This is the front half of a toy robot's left upper arm. The arm swings ±20° under power and all round by hand. The datum is the shoulder axis at the chest's flank; x runs outward.

- Chest: the arm must clear it.
- Shoulder axle: 11 mm round, a 17 mm flange from x = 3 to 5.4, then a 9 mm square to x = 9.4. Arm and axle turn as one.
- Elbow link, fixed to the arm: its 16 mm wide T-shaped head lies centred on the seam, about 30 out and 24 below, leaning 7°. Its neck is 14 mm front to back, its head 18 × 3.6 mm.
- Back half: 2.6 mm screws at (19.5, +10) and (24.5, −12), in bosses 8.2 mm across that reach 13 mm past the seam. A socket in each boss's end, 5.6 mm across and 1.2 mm deep, takes the tip of this half's boss.
- No fasteners in front. 70 N pull; 850 mm drops.
- 100,000 a year.

Two half shells can clamp both the axle and the elbow link, so neither needs a fastener of its own. This front half is moulded in ABS with 1.5 mm walls; only the flank that faces the chest is thicker, about 3 mm beside the hub, to hold the axle's seats.

A half bore takes the axle. Behind it a groove traps the flange, and a square seat with about 0.03 mm to spare in depth turns the arm with the axle. The flange's bearing face is about 130 mm² over both halves, so a 70 N pull is 0.5 MPa. A 24 mm round hub faces the chest with 0.6 mm of clearance.

Lower down, a T-shaped slot cut through two ribs grips the elbow link's neck and head.

The back's long bosses do most of the reaching, so the screw bosses here are short, starting 11.8 mm from the seam. Their 2.1 mm holes are cored to the wall, which avoids solid lumps that would sink the visible face. Shallow panel lines, 0.7 mm wide, decorate the front.

CAD program (CadQuery, mm):

```python
"""Left upper arm front. The origin lies on the shoulder axis, 20 mm outward of the brief's datum; x runs outward, y up, and z forward from the seam."""

import math
import cadquery as cq


def span(u0, u1, h0, h1):
    return [(u0, h0), (u1, h0), (u1, h1), (u0, h1)]


WALL = 1.5
DRAFT = math.tan(math.radians(1.2))  # of the ends of a body
LEAN = math.tan(math.radians(3))  # of the flats beside a seam
LINE, LINE_DEPTH = 0.7, 0.35  # moulded panel lines
FAR = 50  # past every wall
PILOT, PILOT_DEPTH, PIN_DRAFT = 2.1, 20, math.tan(math.radians(0.6))
BOSS, SPIGOT = 5.4, 1.2
REACH = 13  # in the deep shells the back's bosses stand so far past the seam, and the front's are short and cored to the wall
SHOULDER_X, SHOULDER_Z, SPLAY, ARM_FACE = 77, 232, 20, 57.6
# Rows of a body: height, u0, u1, deep, flat, bevel
PAULDRON = [(-21, -14.5, 16.3, 22, 15, 6), (-14, -16.7, 17, 25.5, 17.5, 7), (0, -17, 16.8, 27.5, 18, 8), (11.5, -13.5, 16, 26, 18, 7),
            (18.7, -10.5, 14, 20, 13.5, 6), (22.3, -7, 9.5, 9.5, 5, 3)]
PAULDRON_FORM = dict(edge=3, full=0.6, crown=0.01, step=2.4, blend=2)
PAULDRON_HEM = [(-20, -19.5), (-6, -19.5), (3, -15), (10, -13.5), (13, -18), (22, -19), (22, -30), (-20, -30)]
PAULDRON_LINES = [[(12.2, -1.9), (4.8, -9.8), (-3.9, -16.5)]]
BICEPS = [(-32, -11, 12, 11.8, 7, 5), (-29, -12.7, 14.3, 16, 10.5, 6), (-8, -12.7, 14.3, 22.5, 15, 6)]
BICEPS_FORM = dict(edge=3, full=0.6, step=2)
BICEPS_LINES = [[(-10.5, -25.7), (-4, -25), (10, -22.4)]]
UPPER_ARM_SCREWS = [(-0.5, 10), (4.5, -12)]
ELBOW = (89.5, -10, 192)
FOREARM_SPLAY = 7
ELBOW_WIDTH = 16
TENON = 7
TENON_HEAD = 14.2
JOURNAL = 11
AXLE_SQUARE = 9
FLANGE_X = 60
FLANGE_THICK = 2.4


def outline(u0, u1, deep, flat, bevel):
    """Corners of half a section: from the seam at u0 up a flat, along a bevel, over the crown and down to the seam at u1."""
    return [(u0, 0), (u0 + LEAN * flat, flat), (u0 + bevel, deep), (u1 - bevel, deep), (u1 - LEAN * flat, flat), (u1, 0)]


def inset(cage, wall, ends):
    """The cage of rows (z, corners) moved inward by a wall; ends: how far its bottom and its top move in."""
    moved = []
    for i, (z, corners) in enumerate(cage):
        sides = []
        for j, (a, b) in enumerate(zip(corners, corners[1:])):
            n = cq.Vector(a[1] - b[1], b[0] - a[0]).normalized()
            reach = lambda c: n.dot(cq.Vector(*c[j]) + cq.Vector(*c[j + 1])) / 2
            slopes = [(reach(cage[k][1]) - reach(corners)) / (cage[k][0] - z) for k in (i - 1, i + 1) if 0 <= k < len(cage)]
            sides.append((n, reach(corners), slopes))
        tilts = [sum(slopes) / sum(math.hypot(1, s) for s in slopes) for _, _, slopes in sides]
        rise = ends[0] if i == 0 else -ends[1] if i == len(cage) - 1 else wall * (max(tilts) + min(tilts)) * 0.7
        lines = [(n, h + min(s * rise - wall * math.hypot(1, s) for s in slopes)) for n, h, slopes in sides]
        lines = [(cq.Vector(0, 1), 0), *lines, (cq.Vector(0, 1), 0)]
        moved.append((z + rise, [((h * m.y - g * n.y) / n.cross(m).z, (g * n.x - h * m.x) / n.cross(m).z) for (n, h), (m, g) in zip(lines, lines[1:])]))
    return moved


def poles(corners, edge, full, crown):
    """Control points of a section: corners rounded over edge, bevels swelled by full (1: elliptic), the crown arched."""
    c = [cq.Vector(*p) for p in corners]
    near = lambda a, b: a + (b - a) * min(edge / (b - a).Length, 0.36)
    arch = lambda p: p + cq.Vector(0, crown * (p.x - c[2].x) * (c[3].x - p.x) / (c[3].x - c[2].x) * 4)

    def bevel(flat, top):
        knee = cq.Vector(flat.x + (top.x - flat.x) * 0.06, top.y - (top.y - flat.y) * 0.06)
        return [near(a, b) * (1 - full) + (a + (knee - a) * 0.5) * full for a, b in ((flat, top), (top, flat))]

    return [c[0], near(c[1], c[0]), c[1], *bevel(c[1], c[2]), c[2], *map(arch, (near(c[2], c[3]), (c[2] + c[3]) / 2, near(c[3], c[2]))),
            c[3], *bevel(c[4], c[3])[::-1], c[4], near(c[4], c[5]), c[5]]


def bspline(p):
    """The uniform cubic B-spline with control points p, drawn through its knots."""
    knots = [p[0], (p[1] * 3 + p[2] * 7 + p[3] * 2) / 12]
    knots += [(a + b * 4 + c) / 6 for a, b, c in zip(p[2:-4], p[3:-3], p[4:-2])]
    knots += [(p[-2] * 3 + p[-3] * 7 + p[-4] * 2) / 12, p[-1]]
    tangents = [(p[1] - p[0]) * 3, (p[-1] - p[-2]) * 3]
    return cq.Edge.makeSpline(knots, tangents=tangents, parameters=[float(k) for k in range(len(knots))], scale=False)


def lofted(rows, wall=0, ends=None, edge=2.5, full=0, crown=0, step=2.6, blend=1):
    """Half a body in front of its seam, through rows (height, u0, u1, deep, flat, bevel).
    With a wall: the room inside it. The rows are evened to steps and blended, and both ends lean in by the draft."""
    cage = [(z, outline(*sizes)) for z, *sizes in rows]
    if wall:
        cage = inset(cage, wall, ends or (wall, wall))
    nets = [[cq.Vector(p.x, p.y, z) for p in poles(corners, max(edge - wall / 2, 1), full, crown)] for z, corners in cage]
    run = [0]
    for a, b in zip(rows, rows[1:]):
        run.append(run[-1] + math.hypot(b[0] - a[0], max(abs(b[1] - a[1]), abs(b[2] - a[2]))))
    count, even = max(round(run[-1] / step), 4), []
    for k in range(count + 1):
        at = run[-1] * k / count
        i = min(sum(r <= at for r in run), len(rows) - 1)
        t = (at - run[i - 1]) / (run[i] - run[i - 1])
        even.append([a + (b - a) * t for a, b in zip(nets[i - 1], nets[i])])
    for _ in range(blend):
        even = [even[0], *([(a + b * 4 + c) / 6 for a, b, c in zip(*three)] for three in zip(even, even[1:], even[2:])), even[-1]]
    sections, low, high = [], even[0][0].z, even[-1][0].z
    for net in even:
        tilt = DRAFT * (1 - 2 * (net[0].z - low) / (high - low))
        points = [cq.Vector(p.x, p.z + tilt * p.y, p.y) for p in net]
        sections.append(cq.Wire.assembleEdges([bspline(points), cq.Edge.makeLine(points[-1], points[0])]))
    return cq.Workplane(obj=cq.Solid.makeLoft(sections))


def grown(points, by):
    """A polygon with its sides moved out."""
    p = [cq.Vector(*q) for q in points]
    turn = math.copysign(1, sum(a.cross(b).z for a, b in zip(p, p[1:] + p[:1])))
    out = [cq.Vector((b - a).y, -(b - a).x).normalized() * turn for a, b in zip(p, p[1:] + p[:1])]
    return [(c + (m + n) * (by / (1 + m.dot(n)))).toTuple()[:2] for c, m, n in zip(p, out[-1:] + out, out)]


def prism(points, v0, v1, lean=0, plane="XY"):
    """A polygon drawn from v0 to v1 along the plane's normal; its sides lean out by so many degrees."""
    first = cq.Workplane(plane).workplane(offset=v0).polyline(points).close()
    if not lean:
        return first.extrude(v1 - v0)
    last = grown(points, (v1 - v0) * math.tan(math.radians(lean)))
    return first.workplane(offset=v1 - v0).polyline(last).close().loft(ruled=True)


def stroke(line, width):
    """The outline of a line of that width."""
    p = [cq.Vector(*q) for q in line]
    out = [cq.Vector((b - a).y, -(b - a).x).normalized() for a, b in zip(p, p[1:])]
    shift = [(m + n) * (width / 2 / (1 + m.dot(n))) for m, n in zip(out[:1] + out, out + out[-1:])]
    return [(c + s).toTuple()[:2] for c, s in zip(p, shift)] + [(c - s).toTuple()[:2] for c, s in zip(p, shift)][::-1]


def pilot_boss(at, start):
    """A boss from the wall to start, with a tapered hole that the screw cuts its thread in."""
    points = [(PILOT / 2, start), (BOSS / 2 - 0.3, start), (BOSS / 2, start + 0.3), (BOSS / 2 + 0.6, FAR), (0, FAR),
              (0, start + PILOT_DEPTH), (PILOT / 2 - PIN_DRAFT * PILOT_DEPTH, start + PILOT_DEPTH)]
    return cq.Workplane("XZ", origin=(*at, 0)).polyline(points).close().revolve(360, (0, 0), (0, 1))


def rib(u0, u1, h0, h1, plane="XY"):
    return prism(span(u0, u1, h0, h1), 0, FAR, 0.6, plane)


face, flange, back, journal = ARM_FACE - SHOULDER_X, FLANGE_X - SHOULDER_X, FLANGE_X + FLANGE_THICK - SHOULDER_X, JOURNAL / 2 + 0.03
half = ELBOW_WIDTH / 2
seat = cq.Plane(cq.Location((ELBOW[0] - SHOULDER_X, ELBOW[2] - SHOULDER_Z, 0), (0, 0, FOREARM_SPLAY)))

# Outer body
skin = lofted(PAULDRON, **PAULDRON_FORM)
for line in PAULDRON_LINES:
    skin = skin.cut(prism(stroke(line, LINE), -1, FAR).cut(lofted(PAULDRON, LINE_DEPTH, **PAULDRON_FORM)))
skin = skin.cut(prism(PAULDRON_HEM, 0, FAR, 2)).union(lofted(BICEPS, **BICEPS_FORM))
for line in BICEPS_LINES:
    skin = skin.cut(prism(stroke(line, LINE), -1, FAR).cut(lofted(BICEPS, LINE_DEPTH, **BICEPS_FORM)))
skin = skin.rotate((0, 0, 0), (0, 0, 1), SPLAY)

# hub that faces the chest, 0.6 clear of it
hub = (
    cq.Workplane("XY")
    .polyline([(face - 0.1, 0), (face + 0.1, 12), (face + 9, 12), (face + 9, 0)])
    .close()
    .revolve(180, (0, 0), (1, 0))
)
skin = skin.union(hub)

# Room inside
core = (
    lofted(PAULDRON, WALL, **PAULDRON_FORM)
    .cut(prism(grown(PAULDRON_HEM, WALL), 0, FAR, 2))
    .union(lofted(BICEPS, WALL, ends=(WALL, 0), **BICEPS_FORM))
    .rotate((0, 0, 0), (0, 0, 1), SPLAY)
    .cut(rib(-FAR, back + 1.5, -20, 22))
)

# seat of the axle's flange
axle_seat = (
    cq.Workplane("XY")
    .polyline([(face - 1, 0), (face - 1, journal), (flange - 0.14, journal), (flange - 0.08, journal + 3.6), (back + 0.08, journal + 3.6), (back + 0.22, 0)])
    .close()
    .revolve(180, (0, 0), (1, 0))
)
core = core.union(axle_seat)
core = core.union(prism(span(flange + 1, flange + 7, -AXLE_SQUARE / 2 - 0.08, AXLE_SQUARE / 2 + 0.08), 0, AXLE_SQUARE / 2 + 0.03, -0.6))

# ribs that grip the elbow link's head
for way in (1, -1):
    core = core.cut(rib(way * 5 - 0.6, way * 5 + 0.6, 8, TENON_HEAD + 6, seat))
core = core.union(prism(span(-half - 0.2, half + 0.2, 4, TENON_HEAD + 1), 0, TENON + 0.05, -0.6, seat))
core = core.union(prism(span(-half - 0.2, half + 0.2, TENON_HEAD - 0.15, TENON_HEAD + 3.75), 0, TENON + 2.1, -0.6, seat))

for at in UPPER_ARM_SCREWS:
    core = core.cut(pilot_boss(at, REACH - SPIGOT))

result = skin.cut(core)
```
